Please design the sliding collar that carries a folding stand's three legs. Heights are from the leg pivots' plane.

- It slides on a 22.2 mm plated tube.
- Legs: 3.42 × 15.5 mm bars, 120° apart, on 5 mm rivets at 28.5 mm radius; rivet grip about 10 mm. They swing from 20° to 84.5° below horizontal.
- Each leg's inner end has a flat at 45° to the bar, 7.75 mm from the pivot. The collar must stop it at 20°.
- An M6 × 16 wing screw, 9 mm up and opposite one leg, pushes a shoe onto the tube with up to 1,670 N. The shoe is 14 mm high and 19.5 mm wide, with its back 14.1 mm from the axis and a 4.7 mm peg toward the screw.
- Room above: 21 mm.

A leg pushes with up to 470 N, inward and down. Bright finish, 20,000 a year.

The collar must guide, hinge, stop and lock, which is a lot of shape for one piece. Die-cast zinc gives it all at this volume, using slides for the sides.

The bore is reamed to 22.5 mm, about 0.3 mm over the tube. The forks are 10 mm wide with 3.62 mm slots. In each, a ramp rises inward at 20 + 45 = 65°, so the leg's slanted flat lands on it face to face at full spread. Grooves in the bore thin the metal behind the ramps.

The screw boss reaches 28.5 mm from the axis and leaves about 14 mm of M6 thread. The peg takes the inner 2.5 mm, so the screw bears on nearly 12 mm, about two diameters, which suits zinc. It is cored on both sides of the screw. The shoe drops into a pocket from above, and its peg sits in the screw's hole.

The collar reaches 18.5 mm up, within the 21 mm. It is chrome-plated with the thread plugged, because 20 µm of coat would close the thread by 0.08 mm.

The part in FreeCAD (millimetres):

```python
"""Leg collar."""

import FreeCAD as App
import Part
from FreeCAD import Vector
from math import cos, radians, sqrt, tan

LEG_SPREAD = 20
BASE_D = 22.225
DRAFT, LIGHT_DRAFT = 1.2, 0.7  # degrees on castings and mouldings
FORK_W = 10
FORK_END = 7.8
FORK_ROOT_H = 18
FORK_END_H = 14
RIVET_HOLE = 5.1
FORK_PLAY = 0.2
BAR_T = 3.42
LEG_W = 15.5
LEG_PIVOT = 28.5
HEEL_ANGLE = 45
LEDGE_REACH = 20.4
COLLAR_D, COLLAR_BORE, COLLAR_DOWN, COLLAR_UP = 29.5, 22.5, 17, 15.5
BEAD_D, BEAD_H, NECK_D, NECK_H = 34, 5, 26, 3
SCREW_D = 6
LOCK_BOSS = 28.5
LOCK_Z = 9
SHOE_W = 19.5
SHOE_H = 14
SHOE_T = 3
SHOE_BACK = BASE_D / 2 + SHOE_T
THIRDS = [120 * k for k in range(3)]

ORIGIN = Vector(0, 0, 0)
X, Y, Z = Vector(1, 0, 0), Vector(0, 1, 0), Vector(0, 0, 1)


def rounded(corners, inset=0):
    """A wire through the corners (x, y) or (x, y, radius), anticlockwise, moved inwards by the inset."""
    points = [Vector(corner[0], corner[1], 0) for corner in corners]
    bends = []
    for i, corner in enumerate(corners):
        back = (points[i - 1] - points[i]).normalize()
        ahead = (points[(i + 1) % len(points)] - points[i]).normalize()
        inwards = back + ahead
        turn = ahead.cross(back).z
        point = points[i] + inwards * (inset / turn)
        if len(corner) == 3:
            radius = corner[2] - inset
            length = radius / tan(back.getAngle(ahead) / 2)
            centre = point + inwards * (radius / abs(turn))
            middle = centre - inwards * (radius / inwards.Length)
            bends.append([point + back * length, middle, point + ahead * length])
        else:
            bends.append([point])
    edges = []
    for bend, following in zip(bends, bends[1:] + bends[:1]):
        if len(bend) == 3:
            edges.append(Part.Arc(*bend).toShape())
        if (following[0] - bend[-1]).Length > 1e-6:
            edges.append(Part.LineSegment(bend[-1], following[0]).toShape())
    return Part.Wire(edges)


def rectangle(length, width, radius, x=0):
    """The corners of a rounded rectangle centred on (x, 0)."""
    a, b = length / 2, width / 2
    return [(x - a, -b, radius), (x + a, -b, radius), (x + a, b, radius), (x - a, b, radius)]


def drafted(corners, height, draft):
    """The outline raised from the XY plane, narrowing by the draft."""
    top = rounded(corners, height * tan(radians(draft))).translated(Vector(0, 0, height))
    return Part.makeLoft([rounded(corners), top], True, True)


def turned(corners):
    """The outline (radius, z) revolved about the Z axis."""
    return Part.Face(rounded(corners)).rotated(ORIGIN, X, 90).revolve(ORIGIN, Z, 360)


def plate(corners, half_width):
    """The outline (x, z) extruded both ways from the XZ plane."""
    points = [Vector(x, -half_width, z) for x, z in corners]
    return Part.Face(Part.makePolygon(points + points[:1])).extrude(Vector(0, 2 * half_width, 0))


def in_thirds(shape):
    """Three copies of the shape about the Z axis."""
    return [shape.rotated(ORIGIN, Z, third) for third in THIRDS]


def fork_plan(d, end, inset=0):
    """The outline of a round boss with three forks, moved inwards by the inset."""
    r, side, tip, fillet = d / 2 - inset, FORK_W / 2 - inset, end - inset, 2 + inset
    centre = Vector(sqrt((r + fillet) ** 2 - (side + fillet) ** 2), side + fillet, 0)
    on_boss = centre * (r / (r + fillet))
    on_fork = Vector(centre.x, side, 0)
    middle = centre - (centre * (1 / centre.Length) + Y).normalize() * fillet

    def opposite(point):
        return Vector(point.x, -point.y, 0)

    next_fork = App.Rotation(Z, 120).multVec(opposite(on_boss))
    fork = [
        Part.Arc(opposite(on_boss), opposite(middle), opposite(on_fork)).toShape(),
        Part.LineSegment(opposite(on_fork), Vector(tip, -side, 0)).toShape(),
        Part.LineSegment(Vector(tip, -side, 0), Vector(tip, side, 0)).toShape(),
        Part.LineSegment(Vector(tip, side, 0), on_fork).toShape(),
        Part.Arc(on_fork, middle, on_boss).toShape(),
        Part.Arc(on_boss, Vector(r / 2, r * sqrt(3) / 2, 0), next_fork).toShape(),
    ]
    return Part.Wire([edge.rotated(ORIGIN, Z, third) for third in THIRDS for edge in fork])


def forked_body(d, down, up, pivot, bar, root):
    """A boss with three forks for bars of that thickness, drafted both ways from the plane of the pivots."""
    r, end = d / 2, pivot + FORK_END
    gap = (bar + FORK_PLAY) / 2
    height = down + 1
    top = fork_plan(d, end, height * tan(radians(DRAFT))).translated(Vector(0, 0, height))
    half = Part.makeLoft([fork_plan(d, end), top], True, True)
    slot = drafted(rectangle(end, 2 * gap, 0.5, root + end / 2), height, -DRAFT)
    half = half.cut(in_thirds(slot))
    body = half.fuse(half.mirror(ORIGIN, Z))
    lower, upper = (
        [(0, s * h), (r - 0.8, s * h), (r + 0.8, s * FORK_ROOT_H / 2), (end + 0.5, s * FORK_END_H / 2, 4)]
        for s, h in ((-1, down), (1, up))
    )
    return body.common(turned([*lower, *reversed(upper)])).removeSplitter()


def rivet_holes(pivot):
    return in_thirds(Part.makeCylinder(RIVET_HOLE / 2, 2 * FORK_W, Vector(pivot, FORK_W, 0), Vector(0, -1, 0)))


def collar_reliefs():
    """Grooves in the leg collar's bore, which thin the wall behind each ramp."""
    groove = drafted(rectangle(4, 6, 1.2, COLLAR_BORE / 2 - 0.5), COLLAR_DOWN + 5, LIGHT_DRAFT)
    return in_thirds(groove.translated(Vector(0, 0, -COLLAR_DOWN)))


def leg_collar_body():
    root, slope = BEAD_D / 2 + 0.4, radians(LEG_SPREAD + HEEL_ANGLE)
    ledge = [(r, (LEG_PIVOT - r) * tan(slope) - LEG_W / 2 / cos(slope)) for r in (LEDGE_REACH, root - 1)]
    body = forked_body(COLLAR_D, COLLAR_DOWN - 2, COLLAR_UP - 2, LEG_PIVOT, BAR_T, root)
    ramp = plate([*ledge, (root - 1, -2.2), (LEDGE_REACH - 0.1, -2)], BAR_T)
    for third in THIRDS:
        body = body.fuse(ramp.rotated(ORIGIN, Z, third))

    # Beads and neck
    lower, upper = (
        [(0, z), (BEAD_D / 2, z, 1.5), (BEAD_D / 2, z + BEAD_H, 1.5)] for z in (-COLLAR_DOWN, COLLAR_UP - BEAD_H)
    )
    body = body.fuse(turned([*lower, (0, BEAD_H - COLLAR_DOWN)]))
    body = body.fuse(
        turned(
            [
                *upper,
                (NECK_D / 2 + 0.3, COLLAR_UP, 0.5),
                (NECK_D / 2, COLLAR_UP + NECK_H, 0.8),
                (0, COLLAR_UP + NECK_H),
            ]
        )
    )

    # Boss for the lock screw, cored on both sides of it, with a pocket for the shoe
    boss = drafted([(-2, 14), (-LOCK_BOSS, 12.5, 8), (-LOCK_BOSS, -12.5, 8), (-2, -14)], COLLAR_UP, DRAFT)
    underside = plate([(0, 0), (-30, 30 * tan(radians(DRAFT))), (-30, -1), (0, -1)], 20)
    body = body.fuse(boss.cut(underside)).removeSplitter()
    core = drafted(rectangle(10, 4.5, 4.5 / 2), LOCK_BOSS - SHOE_BACK - 4.5, 3).rotated(ORIGIN, Y, 90)
    cores = [core.translated(Vector(-LOCK_BOSS, y, COLLAR_UP / 2)) for y in (-16.5 / 2, 16.5 / 2)]
    pocket = drafted(
        rectangle(SHOE_W - 2, SHOE_W + 1, 1.5), COLLAR_UP + NECK_H - LOCK_Z + SHOE_H / 2 + 0.2, DRAFT
    ).rotated(ORIGIN, X, 180)
    pocket = pocket.translated(Vector(-SHOE_BACK - 0.6 + (SHOE_W - 2) / 2, 0, COLLAR_UP + NECK_H))
    return body.cut(cores).cut(pocket).cut(collar_reliefs())


bore = Part.makeCylinder(COLLAR_BORE / 2, COLLAR_DOWN + COLLAR_UP + NECK_H + 2, Vector(0, 0, -COLLAR_DOWN - 1))
collar = leg_collar_body().cut(bore)
for rivet_hole in rivet_holes(LEG_PIVOT):
    collar = collar.cut(rivet_hole)
collar = collar.cut(Part.makeCylinder(SCREW_D / 2, LOCK_BOSS, Vector(-LOCK_BOSS, 0, LOCK_Z), X))

result = collar.removeSplitter()
Part.show(result)
```
